A spring-driven toy needs a brake that sets its pace: a weighted piece that a star wheel throws to and fro, up to about 45 times a second.

Origin on its staff; x rearward, y up. The staff has a 2.1 mm knurl with a shoulder. The star turns about (-8.5, 0). It has 15 teeth, 6 mm tip radius and 4.3 mm root radius, and is 0.5 mm thick. Along its axis it stands 0.3 to 0.8 mm past the staff's shoulder, on the rocker's side, and floats 0.2 mm toward the shoulder and 0.3 mm away from it; the staff floats 0.2 mm each way. The star pushes with up to 0.7 N.

Keep clear, through a swing of 8 degrees each way, of a 6 mm arbor at (-8.5, 12), a 2.2 mm rod at (-8.5, 25), a strap at x 3.5 below y 12, the body wall at x 5.3, and the floor at y -7. Axially there is room for 2 mm. It is oiled. 50,000 a year.

Inertia does the braking, so the mass belongs far from the staff. A bob of 8 mm sits 20 mm up on an arm 2.4 mm wide, where the space between arbor and wall is. At full swing the arm passes the arbor by 0.9 mm and the bob passes the wall by 1 mm, above the strap. The lower pallet passes the floor by 0.6 mm.

Two pallets stand 84 degrees apart about the star's centre, which is 3.5 teeth: while one is in a gap, the other is clear. Their points are 90 degrees, with faces at 45 degrees to the star's radius, so that a tooth slides them aside and does not lock. At mid-swing the tips reach 0.35 mm inside the star's tip circle.

DC01 of 1.2 mm gives the bob its weight, and keeps at least 0.4 mm of the star's thickness engaged at any end play. Pallets and bob are blanked at one stroke. The 2 mm bore is pressed over the knurl up to the shoulder.

The model, in FreeCAD:

```python
"""Rocker. An anchor with two pallets, and a bob on its tail that sets the pace."""

from math import cos, radians, sin, tan

import FreeCAD as App
import Part
from FreeCAD import Vector

ROCKER_X = 8.5
STAFF_D = 2
STAR_TEETH = 15
PALLET_SPAN = 3.5 * 360 / STAR_TEETH  # one pallet is clear while the other stands in a gap
PALLET_AT, PALLET_POINT, PALLET_TIP, PALLET_L = 5.8, 90, 0.15, 2.2  # faces at 45 degrees: they slide at any friction under 0.6
ROCKER_T, ROCKER_HUB, ROCKER_ARM, BOB_AT, BOB_D = 1.2, 4.4, 2.4, (-2.5, 20), 8
ANCHOR_ROOT = (1.8, 1)
ANCHOR_HEEL = 2
ANCHOR_R = 0.5

UP = Vector(0, 0, 1)


def polar(radius, angle):
    return Vector(radius * cos(radians(angle)), radius * sin(radians(angle)), 0)


def rounded(corners):
    """A closed outline through (x, y, radius) corners."""
    points = [Vector(x, y, 0) for x, y, _ in corners]
    starts, ends, arcs = [], [], []
    for i, (_, _, r) in enumerate(corners):
        p = points[i]
        if r == 0:
            starts.append(p)
            ends.append(p)
            arcs.append(None)
            continue
        back = (points[i - 1] - p).normalize()
        ahead = (points[(i + 1) % len(points)] - p).normalize()
        half = back.getAngle(ahead) / 2
        start = p + back * (r / tan(half))
        end = p + ahead * (r / tan(half))
        middle = p + (back + ahead).normalize() * (r / sin(half) - r)
        starts.append(start)
        ends.append(end)
        arcs.append(Part.Arc(start, middle, end).toShape())
    edges = []
    for i, arc in enumerate(arcs):
        if arc:
            edges.append(arc)
        edges.append(Part.LineSegment(ends[i], starts[(i + 1) % len(starts)]).toShape())
    return Part.Face(Part.Wire(edges))


def disc(centre, diameter):
    """A round plate, its seam turned to -y where the other parts cover it."""
    plate = Part.makeCylinder(diameter / 2, ROCKER_T, centre)
    plate.rotate(centre, UP, -90)
    return plate


SIDES = (1, -1)

star, bob = Vector(-ROCKER_X, 0, 0), Vector(*BOB_AT, 0)

pallets = []
for s in SIDES:
    angle = s * PALLET_SPAN / 2
    point = star + polar(PALLET_AT - PALLET_TIP / sin(radians(PALLET_POINT / 2)), angle)
    near, far = [point + polar(PALLET_L, angle + way * s * PALLET_POINT / 2) for way in (-1, 1)]
    x, y = ANCHOR_ROOT
    corners = [(0, 0, 0), (-x, s * y, 0), (near.x, near.y, ANCHOR_R / 2), (point.x, point.y, PALLET_TIP), (far.x, far.y, ANCHOR_R),
               (far.x + ANCHOR_HEEL, far.y, 2 * ANCHOR_R), (x, s * y, 0)]
    pallets.append(rounded(corners).extrude(UP * ROCKER_T))

# the arm's square ends lie inside the hub and the bob
side = UP.cross(bob).normalize() * (ROCKER_ARM / 2)
arm = Part.Face(Part.makePolygon([side, -side, bob - side, bob + side, side])).extrude(UP * ROCKER_T)

rocker = disc(Vector(0, 0, 0), ROCKER_HUB).multiFuse(pallets + [arm, disc(bob, BOB_D)])
rocker = rocker.cut(Part.makeCylinder(STAFF_D / 2, ROCKER_T + 2, Vector(0, 0, -1)))

result = rocker.removeSplitter()
Part.show(result)
```
